Guard posts of a robot cell are welded up in the shop and bolted to the floor frame on site. One foot is wanted that suits all eight posts.
- Below: a level 304 tube, 100 mm wide, with two M8 threads 96 mm apart on its middle line. There is room for 130 mm along the tube.
- Above: a post of 60 by 60 mm, up to 10 mm off the middle across the tube, or one of 40 by 40 mm, 7 mm off the middle toward the inside of the cell and up to 10 mm across.
- M8 hexagon bolts, tightened from above with a socket.
- Somebody leans outward on the guard with 300 N, 1.1 m up. Take it on one post, along the line of the threads.
- Wet hall; 800 a year.

A flat plate, welded under the post and bolted on both sides of it, is all this needs. It is 124 by 90 mm, which stays on the tube and takes the 60 mm post even when that stands 10 mm off the middle.

The thickness comes from the lean: 300 × 1.1 = 330 N m. Outside the post the plate lies flat on the tube, so the post tips about its own outer face and not about the plate's end. On the 40 mm post that face is 20 - 7 = 13 mm outside the middle, so 48 + 13 = 61 mm from the inner bolt, which pulls with 330 / 0.061 = 5,410 N. From that bolt to the post's inner face is 21 mm, so the plate bends with 113,600 N mm. At 6.35 mm thick that is 113,600 / (90 × 6.35² / 6) = 188 MPa. 304 yields at 210 MPa, so the plate holds, with a tenth in hand.

The two 9 mm holes are 96 mm apart, and a bolt's middle is 18 mm from a 60 mm post, so a socket fits. One laser-cut shape serves all eight posts.

The model, in FreeCAD:

```python
"""Post plate."""

import FreeCAD as App
import Part
from FreeCAD import Vector

CLEAR = {3: 3.4, 4: 4.5, 5: 5.5, 6: 6.6, 8: 9, 10: 11, 12: 13.5, 16: 18}
PLATE6 = 6.35


def holes(body, spots, d, depth):
    """Plain holes of a bought part or a sheet."""
    return body.cut([Part.makeCylinder(d / 2, depth + 2, Vector(x, y, -1)) for x, y in spots])


POST_BOLT = 48


def plain_plate(long, wide, thickness, corner=5, spots=(), d=CLEAR[8]):
    part = Part.makeBox(long, wide, thickness, Vector(-long / 2, -wide / 2, 0))
    upright = [e for e in part.Edges if e.BoundBox.ZLength > thickness / 2]
    part = part.makeFillet(corner, upright)
    if spots:
        part = holes(part, spots, d, thickness)
    return part


def make_post_plate():
    return plain_plate(2 * POST_BOLT + 28, 90, PLATE6, spots=[(-POST_BOLT, 0), (POST_BOLT, 0)])


result = make_post_plate()
Part.show(result)
```
